- Bolts an actuator's universal joint to a platform's base and carries 5 kN, push or pull.
- Datum: the joint's centre; angles count from the axis of the two cups held here.
- Base: flat, with a 57 mm spigot 2 mm high and six M8 bolts on an 84 mm circle, at 45, 90, 135, 225, 270 and 315 degrees. It may lie up to 55 mm from the centre.
- Cross: a single forging in 27 mm needle cups, 74.6 mm over opposite cups, with 27 x 1.2 circlips. It must go in after this part is finished.
- The joint's other half has ends that reach 41 mm along the second axis and 19.5 mm round it; they need 30 degrees of swing each way.
- Dusty halls; 360 a year.

Swing sets the depth. With the flange's inner face 39 mm from the centre, the other half's ends touch it at 33.8 degrees, past the 30 needed. A 7 mm flange then puts the base at 46 mm.

The piece is investment-cast steel, blackened, because a disc with two tall ears wastes most of a solid block. Cup bores, grooves and the mounting face are machined.

The flange is 100 mm across. A 57 mm recess, 2.5 deep, takes the spigot and leaves 4.5 mm behind it. The 8.2 mm holes have 14 mm spot faces, so the bolt heads sit flat on the casting.

Each ear is 42 wide and 12 thick, with 3 mm fillets at its root. The inner faces lean outward by 15 degrees toward the tips, which makes room to tilt the cross in.

CAD program (FreeCAD, mm):

```python
"""Flange yoke."""

import math
import FreeCAD as App
import Part
from FreeCAD import Vector

EDGE = 0.5
CENTRE = [(0, 0)]
X = Vector(1, 0, 0)


def circle(d, angles):
    return [(d / 2 * math.cos(math.radians(a)), d / 2 * math.sin(math.radians(a))) for a in angles]


CUP_D, CROSS_SPAN = 27, 74.6  # a drive shaft's cross kit
CUP_SEAT_D = CUP_D - 0.03  # press fit
EAR_D, EAR_IN, EAR_BACK, EAR_ROOT_R, YOKE_THROAT = 42, 26, 38, 3, 39
EAR_LEAN = 15  # the ears thin toward their tips, so that the cross can be swung in
EAR_OUT, EAR_BOSS_D, EAR_BOSS_R = 41, 39, 1
CLIP_GROOVE_D, CLIP_T = 28.4, 1.2  # DIN 472
FLANGE_D, FLANGE_T, FLANGE_RECESS_D, FLANGE_RECESS_L, FLANGE_HOLE = 100, 7, 57, 2.5, 8.2  # rim, recess and bolt circle of ISO 7646
FLANGE_HOLES, FLANGE_SPOT = circle(84, (45, 90, 135, 225, 270, 315)), (14, 0.5)  # in two groups, clear of the ears


def holes(part, spots, d, z0, z1):
    return part.cut([Part.makeCylinder(d / 2, abs(z1 - z0), Vector(x, y, min(z0, z1))) for x, y in spots])


def rim(part, z):
    """The edges that lie at that height."""
    return [e for e in part.Edges if abs(e.BoundBox.Center.z - z) < 1e-3 and e.BoundBox.ZLength < 1e-3]


def blend(wall, foot):
    """The quarter arc from a point on an upright wall to a point on the face at its root."""
    centre = Vector(foot.x, foot.y, wall.z)
    corner = Vector(wall.x, wall.y, foot.z)
    return Part.Arc(wall, centre + (corner - centre) * math.sqrt(0.5), foot).toShape()


def fork(root):
    """Two ears on X that rise from the face at z = root, blended into it, each with a boss that backs its needle cup."""
    r, half = EAR_ROOT_R, EAR_D / 2

    def yz(y, z):
        return Vector(0, y, z)

    w = half + r + 0.5
    edges = Part.makePolygon([yz(-half - r, root), yz(-w, root), yz(-w, root - 1),
                              yz(w, root - 1), yz(w, root), yz(half + r, root)]).Edges
    edges += [
        blend(yz(half, root + r), yz(half + r, root)),
        Part.LineSegment(yz(half, root + r), yz(half, 0)).toShape(),
        Part.Arc(yz(half, 0), yz(0, half), yz(-half, 0)).toShape(),
        Part.LineSegment(yz(-half, 0), yz(-half, root + r)).toShape(),
        blend(yz(-half, root + r), yz(-half - r, root)),
    ]
    side = Part.Face(Part.Wire(edges)).extrude(X * (EAR_OUT + 1))

    def xz(x, z):
        return Vector(x, -EAR_D, z)

    x0, x1 = EAR_IN - r - 0.5, EAR_BACK + r + 0.5
    tip = EAR_IN + EAR_D * math.tan(math.radians(EAR_LEAN))
    edges = Part.makePolygon([xz(EAR_IN - r, root), xz(x0, root), xz(x0, root - 1),
                              xz(x1, root - 1), xz(x1, root), xz(EAR_BACK + r, root)]).Edges
    edges.append(blend(xz(EAR_BACK, root + r), xz(EAR_BACK + r, root)))
    edges += Part.makePolygon([xz(EAR_BACK, root + r), xz(EAR_BACK, EAR_D), xz(tip, EAR_D),
                               xz(EAR_IN, 0), xz(EAR_IN, root + r)]).Edges
    edges.append(blend(xz(EAR_IN, root + r), xz(EAR_IN - r, root)))
    front = Part.Face(Part.Wire(edges)).extrude(Vector(0, 2 * EAR_D, 0))

    boss = Part.makeCylinder(EAR_BOSS_D / 2, EAR_OUT - EAR_BACK, Vector(EAR_BACK, 0, 0), X)
    ear = side.common(front).fuse(boss).removeSplitter()
    circles = [e for e in ear.Edges if isinstance(e.Curve, Part.Circle) and abs(e.Curve.Radius - EAR_BOSS_D / 2) < 0.01]
    ear = ear.makeFillet(EAR_BOSS_R, [e for e in circles if e.Curve.Center.x < EAR_OUT - 1])
    return [ear, ear.mirror(Vector(0, 0, 0), X)]


def cup_seats(part):
    tools = [Part.makeCylinder(CUP_SEAT_D / 2, 2 * EAR_OUT, Vector(-EAR_OUT, 0, 0), X)]
    for side in (-1, 1):
        tools.append(Part.makeCylinder(CLIP_GROOVE_D / 2, CLIP_T + 0.1, Vector(side * CROSS_SPAN / 2, 0, 0), X * side))
    return part.cut(tools)


def flange_yoke_casting(stock=0):
    flange = Part.makeCylinder(FLANGE_D / 2 + stock, FLANGE_T + stock, Vector(0, 0, -YOKE_THROAT - FLANGE_T - stock))
    return flange.multiFuse(fork(-YOKE_THROAT)).removeSplitter()


back = -YOKE_THROAT - FLANGE_T
yoke = flange_yoke_casting()
yoke = yoke.makeChamfer(EDGE, rim(yoke, back))
yoke = holes(yoke, CENTRE, FLANGE_RECESS_D, back, back + FLANGE_RECESS_L)
yoke = holes(yoke, FLANGE_HOLES, FLANGE_HOLE, back, 0)
yoke = holes(yoke, FLANGE_HOLES, FLANGE_SPOT[0], -YOKE_THROAT - FLANGE_SPOT[1], 0)
yoke = cup_seats(yoke)

result = yoke.removeSplitter()
Part.show(result)
```
